Please design the piece that joins motor, reducer and housing at a robot's shoulder. All three share one axis; the datum is the housing's seat face, positive toward the reducer.

The housing has a bulkhead, 10 thick behind that face, with an 82 H7 bore and ten M5 threads on a 96 circle. The reducer's flange is 107 across and 10 thick, with matching holes and a 67 x 3 pilot; its face lies at +10. The motor comes from the other side, with its face at −20. It is 60 square, has a 50 x 3 pilot, four M5 holes on a 70 circle and a 14 mm shaft, with its own oil seal, that must reach the reducer.

The reducer is greased, and none may pass into the motor's space. Peak torque at the reducer is 229 N m. The three pilots must run true to each other. Quantity: 1,000 a year.

Everything here is round and concentric, so the part is turned from a 6061-T6 slug, then drilled and tapped. Turning also keeps the three fits true to one axis.

A 10 mm flange, 107 across like the reducer's, lies between reducer and bulkhead. Ten M5 x 30 screws pass through both flanges into the bulkhead: 10 + 10 + 10. They clamp the stack, so the 229 N m goes straight to the housing and the plate needs no threads for it.

A hub of 81.98 fills the 82 bore and runs on to −20, where the motor sits. On the 70 circle, M5 threads 11 deep leave 3.5 of metal to the hub's outside. The 50 bore takes the motor's pilot and lets the shaft's coupling through; a 67 bore, 3.5 deep, takes the reducer's.

Both pilot mouths have a recess, 2 wide and 1.15 deep, for a 1.5 mm O-ring. These close the joints, and the motor's own oil seal closes the shaft, so the grease stays out of the motor's space.

CAD program (OpenSCAD, mm):

```openscad
// Shoulder motor plate.

$fn = 96;
eps = 0.01;

LEAD = 0.5;  // lead-in chamfer of seats and spigots
PLAY = 0.02;  // off the diameter of a spigot
PITCH = 0.8;  // M5
CLEAR = 5.5;  // M5
POINT = 140;  // drill point
GLAND_W = 2;
GLAND_H = 1.15;

// Motor
motor_pilot = 50;
motor_circle = 70;
motor_screw = 5;
motor_ears = 4;
motor_screw_depth = 11;

// Strain wave gear
gear_flange_d = 107;
gear_circle = 96;
gear_screws = 10;
gear_pilot = 67;
gear_pilot_h = 3;

PLATE_T = 10;
PLATE_2_HUB_D = 82;
PLATE_2_HUB_L = 20;

hub_r = (PLATE_2_HUB_D - PLAY) / 2;
flange_r = gear_flange_d / 2;
step = PLATE_T - gear_pilot_h - 0.5;

// Places its children on a bolt circle.
module ring(circle, count, first = 0) {
    for (k = [0 : count - 1])
        rotate(first + 360 * k / count)
            translate([circle / 2, 0, 0])
                children();
}

// A blind tapped hole that goes up from the origin, with its core drill.
module tap(d, depth) {
    core_d = d - PITCH;
    core_depth = depth + min(3 * PITCH, 3);
    rotate_extrude()
        polygon([
            [0, -eps],
            [d / 2, -eps],
            [d / 2, depth],
            [core_d / 2, depth],
            [core_d / 2, core_depth],
            [0, core_depth + core_d / 2 / tan(POINT / 2)]
        ]);
}

module plate() {
    rotate_extrude($fn = 192)
        polygon([
            // hub and flange
            [hub_r - LEAD, -PLATE_2_HUB_L],
            [hub_r, -PLATE_2_HUB_L + LEAD],
            [hub_r, 0],
            [flange_r, 0],
            [flange_r, PLATE_T - LEAD],
            [flange_r - LEAD, PLATE_T],
            // gear pilot's mouth, recessed for an O-ring
            [gear_pilot / 2 + GLAND_W, PLATE_T],
            [gear_pilot / 2 + GLAND_W, PLATE_T - GLAND_H],
            [gear_pilot / 2, PLATE_T - GLAND_H],
            [gear_pilot / 2, step],
            // motor pilot's mouth, recessed for an O-ring
            [motor_pilot / 2, step],
            [motor_pilot / 2, -PLATE_2_HUB_L + GLAND_H],
            [motor_pilot / 2 + GLAND_W, -PLATE_2_HUB_L + GLAND_H],
            [motor_pilot / 2 + GLAND_W, -PLATE_2_HUB_L]
        ]);
}

difference() {
    plate();

    // reducer screws
    ring(gear_circle, gear_screws, 180 / gear_screws)
        translate([0, 0, -eps])
            cylinder(d = CLEAR, h = PLATE_T + 2 * eps);

    // motor screws
    translate([0, 0, -PLATE_2_HUB_L])
        ring(motor_circle, motor_ears, 45)
            tap(motor_screw, motor_screw_depth);
}
```
